A robot loads our centrifuge through a port in the lid plate. This part is the port's sliding door. The datum is the port's middle on the lid plate's upper face: x across, y to the rear, z up, in mm.
- Port: 180 in x, 130 in y. The door slides 148 forward and must then leave it wholly free.
- A foam strip 2 high surrounds the port, and the door runs on it.
- Guides: acetal grooves at both sides, bottoms at x = ±124.3, open from z = 2 to 5.5.
- Drive: a rack 8 wide lies on top at x = 103, with M3 threads at y = -60, -10 and 40. It pushes with 34 N.
- Pile strips wipe the upper face.

Spray reaches it from below. 150 a year.

A flat stainless plate can be wiped and does not rust where the strips rub. It is laser-cut and polished.

It is 248 mm wide, with 0.3 mm of play at each side. The length of 160 mm covers the port by 15 mm at front and rear. After 148 mm of travel its rear edge stands 3 mm clear of the opening.

It is 3 mm thick, which leaves 0.5 mm of height in the grooves. The rack's screws come from below, and their countersinks are 1.7 mm deep. That leaves 1.3 mm of metal under the rack and nothing standing out over the foam.

The push comes 103 mm off the middle. Along 160 mm of guided edge that gives 34 x 103 / 160 = 22 N sideways at each end. At a friction of 0.2 this costs 9 N of the 34, so the door does not jam.

CAD program (CadQuery, mm):

```python
"""Hatch plate: the port's sliding door.

The origin is the port's middle with the door shut, but z = 0 is the door's underside, 2 mm above the lid plate's upper face.
PORT_Y and RACK_Y are the middles of port and rack, measured from the machine's middle; RACK_SCREWS count from the rack's middle.
"""

import cadquery as cq

PORT_Y = 120
HATCH = (248, 160)
HATCH_T = 3
RACK_X = 103
RACK_Y = 94
RACK_SCREWS = (-34, 16, 66)
CLEAR, SUNK = {3: 3.4, 4: 4.5, 5: 5.5, 6: 6.6, 8: 9}, 6.8  # the countersink takes an ISO 10642 M3


plate = (
    cq.Workplane("XY")
    .box(*HATCH, HATCH_T, centered=(True, True, False))
    .edges("|Z")
    .fillet(4)
    .copyWorkplane(cq.Workplane("YX"))
    .pushPoints([(RACK_Y - PORT_Y + y, RACK_X) for y in RACK_SCREWS])
    .cskHole(CLEAR[3], SUNK, 90)
)

result = plate
```
